A drone's rotor has two blades that swing on bolts. This part joins them to the motor and forms the lower half of their fork. Datum: the motor's flat face, z = 0, on the rotor's axis.

- Centres on the shaft's head, 24 mm across and 3 mm high.
- Held by four M5 button screws into the motor at (±22, ±14).
- M8 pivot bolts at (0, ±50) come from above and end in this part.
- A 34 mm thrust washer bears round each bolt; the blade roots must pass over the M5 heads as they swing.
- Each blade pulls outward with up to 6.2 kN. Torque reaches 30 N m.
- Runs at up to 2,150 rpm and is washed daily.
- A break here loses a blade.
- 160,000 a year.

Because a break would throw a blade, I want wrought metal without pores. At 160,000 a year a forging in 6061-T6 pays, and only the working faces, holes and threads are machined.

The two blades pull against each other through the plate. It is 6.8 mm thick and about 33 mm wide at its waist, so a blade's whole 6.2 kN would stretch it with only 6,200 / 226 = 27 MPa. But the middle of the 14 mm roots, on their 1 mm washers, lies 16.6 mm above the plate's own. Without the upper plate the pull would also bend it, with 6,200 x 16.6 / (33 x 6.8² / 6) = 405 MPa, and 6061-T6 yields at about 275 MPa. So the rotor must never turn without the upper plate. With it, each plate takes about half. Even if the bolt were hinged at the pad's face, 8.6 mm above the plate's middle, this one would bear 3,100 / 226 + 3,100 x 8.6 / 254 = 119 MPa. The middle widens to 60 x 44 mm to carry the screws beside the 24 mm bore.

Round each M8 thread a pad rises to 12 mm. That gives the bolt 1.3 diameters of thread and lifts the roots over the screw heads, which end at 8.8 mm. The pads are about 35 mm across at the top, just over the washers. The forging has 5° of draft, 8° on the pads, and 0.8 mm of stock where it is faced. Metal doesn't flow soundly round sharp inside corners, and cracks would start there. So the waist meets the middle with radii of 4 mm, and the feet of the pads have 2 mm. The ledge round each pad is only 1.9 mm wide and has room for little more.

The part in build123d (millimetres):

```python
"""Blade clamp."""

import math
from build123d import *

CLEAR = {3: 3.4, 4: 4.5, 5: 5.5, 6: 6.6, 8: 9}  # clearance holes, ISO 273 medium
SHAFT_HEAD = (24, 3)  # also the pilot of the blade clamp
PIVOT_R = 50
CLAMP_SCREWS = [(x, y) for x in (-22, 22) for y in (-14, 14)]
CLAMP_T = 6
CLAMP_PAD = 12
CLAMP_END_D = 42
WASHER_D = 34


def tan(degrees):
    return math.tan(math.radians(degrees))


def level(z, way=1):
    """A sketch plane at that height; way = -1 faces down, with x kept and y reversed."""
    return Plane((0, 0, z), x_dir=(1, 0, 0), z_dir=(0, 0, way))


def outline(points, radius=0):
    """A polygon as a face in XY; a third number on a point rounds that corner by itself."""
    clockwise = sum(a[0] * b[1] - a[1] * b[0] for a, b in zip(points, [*points[1:], points[0]])) < 0
    face = Face(Wire.make_polygon([(p[0], p[1], 0) for p in points[::-1 if clockwise else 1]]))
    for p in points:
        if r := p[2] if len(p) > 2 else radius:
            face = face.fillet_2d(r, [face.vertices().sort_by_distance((p[0], p[1], 0))[0]])
    return face if face.normal_at().Z > 0 else -face


def oblong(x0, x1, y0, y1, radius=0):
    return outline([(x0, y0), (x1, y0), (x1, y1), (x0, y1)], radius)


def pad(face, plane, height, draft=0, mode=Mode.ADD):
    """Extrudes an outline from a plane, with draft."""
    return extrude(plane.location * face, height, dir=plane.z_dir, taper=draft, mode=mode)


def cone(d, start, end, draft=0):
    """A round solid from one point to another, d across at the start."""
    way = Vector(end) - Vector(start)
    plane = Plane(start, z_dir=way)
    if draft:
        return Solid.make_cone(d / 2, d / 2 - way.length * tan(draft), way.length, plane)
    return Solid.make_cylinder(d / 2, way.length, plane)


def boss(d, start, end, draft=0):
    add(cone(d, start, end, draft))


def drilled(holes):
    """Cuts a list of holes, each (diameter, mouth, direction, depth[, how it is finished])."""
    add([cone(d, at, Vector(at) + Vector(way).normalized() * depth) for d, at, way, depth, *_ in holes], mode=Mode.SUBTRACT)


UP = (0, 0, 1)
FORGE_STOCK, FORGE_DRAFT = 0.8, 5
PIVOTS = [(0, -PIVOT_R), (0, PIVOT_R)]


def clamp_outline(waist):
    with BuildSketch() as flat:
        with Locations(*PIVOTS):
            Circle(CLAMP_END_D / 2)
        Rectangle(waist, 2 * PIVOT_R)
        fillet(flat.vertices().filter_by(lambda v: abs(v.Y) < PIVOT_R), 12)
    return flat.face()


def blade_clamp_forging():
    with BuildPart() as clamp:
        under = level(-FORGE_STOCK)
        pad(clamp_outline(34), under, CLAMP_T + 2 * FORGE_STOCK, FORGE_DRAFT)
        pad(oblong(-30, 30, -22, 22, 8), under, CLAMP_T + 2 * FORGE_STOCK, FORGE_DRAFT)
        fillet([clamp.edges().sort_by_distance((x, y, CLAMP_T / 2))[0] for x in (-17, 17) for y in (-22, 22)], 4)  # where the waist meets the middle
        for x, y in PIVOTS:
            boss(WASHER_D + 3, (x, y, CLAMP_T), (x, y, CLAMP_PAD + FORGE_STOCK), 8)
        fillet([edge for face in clamp.faces().filter_by(Plane.XY) for wire in face.inner_wires() for edge in wire.edges()], 2)  # round the pads' feet
    return clamp.part


with BuildPart() as clamp:
    add(blade_clamp_forging())
    split(bisect_by=level(0))
    split(bisect_by=level(CLAMP_PAD, -1))
    drilled([(SHAFT_HEAD[0], (0, 0, 0), UP, CLAMP_PAD), *((8, (x, y, 0), UP, CLAMP_PAD) for x, y in PIVOTS)])
    drilled([hole for x, y in CLAMP_SCREWS for hole in ((CLEAR[5], (x, y, 0), UP, CLAMP_T), (10, (x, y, CLAMP_T), UP, 2))])

result = clamp.part
```
